The lid of a silicone tank is unscrewed by hand at every pack change. One hand pushes on an air block at the lid's edge, the other on this grip, which stands upright on the opposite side.

It sits on the lid's flat top, 82 mm from the axis; the rim ends at 96 mm. An M6 stud stands 13 mm out of the lid there. The hand pushes sideways with up to 50 N, about 50 mm above the lid, in either direction, and the grip must not work loose.

Gloves with silicone on them are normal, so it has to wipe clean and have no sharp edges. There is free room above it. We build 300 tanks a year, with one grip each.

Silicone hardly sticks to acetal, so the grip is turned from acetal bar, parted off and tapped in its foot. No finish is needed.

The foot is 26 mm across, which just stays inside the lid's rim. Its width matters: the push makes 50 × 50 = 2500 N·mm, and the foot's edge takes it at 13 mm from the stud, so the stud is pulled with only 192 N. With no foot to lean on, the stud's core would take the push in bending, at 2500 / 10.7 mm³ = 234 MPa.

The M6 thread is tapped 8 mm deep and its 5 mm core hole goes on to 17.5 mm, so the 13 mm stud doesn't bottom and the foot draws down tight. Over the tapped 8 mm alone, with half of the thread's cylinder bearing, the plastic sees 192 / (π × 6 × 8 / 2) = 2.5 MPa.

The short tapping keeps the grip from working loose. Acetal creeps, so the foot's pull fades, and each time the lid is screwed on, the hand's drag turns the grip the way it unscrews. Nothing would hold it then if the thread were tapped for the stud's whole length. Here the stud forms the last 5 mm of its thread itself and is gripped there, as in a nylon-insert lock nut. The tap must have a short lead, of three threads at most, which leaves at least 2 mm of that core hole untouched. I ask the lid's designer to set the stud's other end in threadlocker, and to let it cure before the grip is screwed on, so that the stud doesn't turn with the grip.

The body tapers gently from 26 to 19 mm over 68 mm, enough for three gloved fingers, and then narrows to a slim end that the forefinger closes round. The whole grip is 97 mm high.

The model, in FreeCAD:

```python
"""Lid grip."""

import FreeCAD as App
import Part
from FreeCAD import Vector

Z = Vector(0, 0, 1)
PITCH = {3: 0.5, 4: 0.7, 5: 0.8, 6: 1, 8: 1.25, 10: 1.5}
GRIP_PROFILE = [(13, 0), (12.5, 35), (9.5, 68), (5, 74), (4.5, 95), (3, 97)]


def spin(profile):
    """Revolves a closed profile of (radius, height) about z."""
    points = [Vector(r, 0, h) for r, h in profile]
    half = Part.Face(Part.makePolygon(points + points[:1]))
    return half.revolve(Vector(0, 0, 0), Z, 360)


def drilled(shape, point, out, d, depth):
    return shape.cut(Part.makeCylinder(d / 2, depth, point, -out))


def tapped(shape, point, out, m, depth):
    """Threads at their major diameter."""
    return drilled(shape, point, out, m, depth)


GRIP_TAP, GRIP_CORE = 8, 17.5  # the 13 mm stud forms the last of its thread itself, which locks the grip

grip = spin([(0, 0), *GRIP_PROFILE, (0, GRIP_PROFILE[-1][1])])
grip = tapped(grip, Vector(0, 0, 0), -Z, 6, GRIP_TAP)
grip = drilled(grip, Vector(0, 0, 0), -Z, 6 - PITCH[6], GRIP_CORE)

result = grip
Part.show(result)
```
